I need the small pin that joins a connecting rod to a wing, 40 a year. The rod ends in a fork that straddles the wing's beam.

From the middle of the beam, the fork's inner faces are at ±0.95 mm and its outer faces at ±1.55 mm. Its holes are drilled 0.5 mm and grip the pin. The beam is 1.6 mm high and turns on the pin in a 0.6 mm hole.

The other wing passes close by at one end of the stroke, so only 1.15 mm is free above the fork and the same below it. The joint carries up to 1.4 N sideways, reversing 17 times a second. The pin goes in from above and has to come out again whenever the wing is changed.

With so little room above the fork, a bent-over end would stand too high. An upset head 0.9 mm across and 0.25 mm thick stops the pin from falling through and leaves 0.9 mm free.

Below the head the pin is 3.7 mm long: 3.1 mm through the fork and a 0.6 mm tail. The tail takes a short push-on piece of silicone sleeving, which holds the pin down and pulls off for a wing change. It leaves 0.55 mm to the passing wing.

The holes set the diameter at 0.5 mm. Between the prongs the beam bends the pin with about 0.6 N mm, or 50 MPa, so strength doesn't decide the material. Forming the head does: 304 stainless is soft enough to upset, where hard spring wire would resist.

The model, in CadQuery:

```python
"""Wrist pin, upright along z. z = 0 is the underside of the head, on the fork's top face, 1.55 mm above the middle of the beam."""

import cadquery as cq

PIN_WIRE = 0.5
BEAM_H = 1.6
PRONG = 0.6
FORK_PLAY = 0.3
FORK_GAP = BEAM_H + FORK_PLAY
FORK_H = FORK_GAP + 2 * PRONG
WRIST_HEAD_D, WRIST_HEAD_H = 0.9, 0.25
WRIST_KEEPER_LENGTH = 0.6  # also the length of the pin's tail, which is kept short to clear the passing wing
WRIST_PIN_LENGTH = FORK_H + WRIST_KEEPER_LENGTH

pin = cq.Workplane("XY").circle(PIN_WIRE / 2).extrude(-WRIST_PIN_LENGTH)
head = cq.Workplane("XY").circle(WRIST_HEAD_D / 2).extrude(WRIST_HEAD_H)

result = pin.union(head)
```
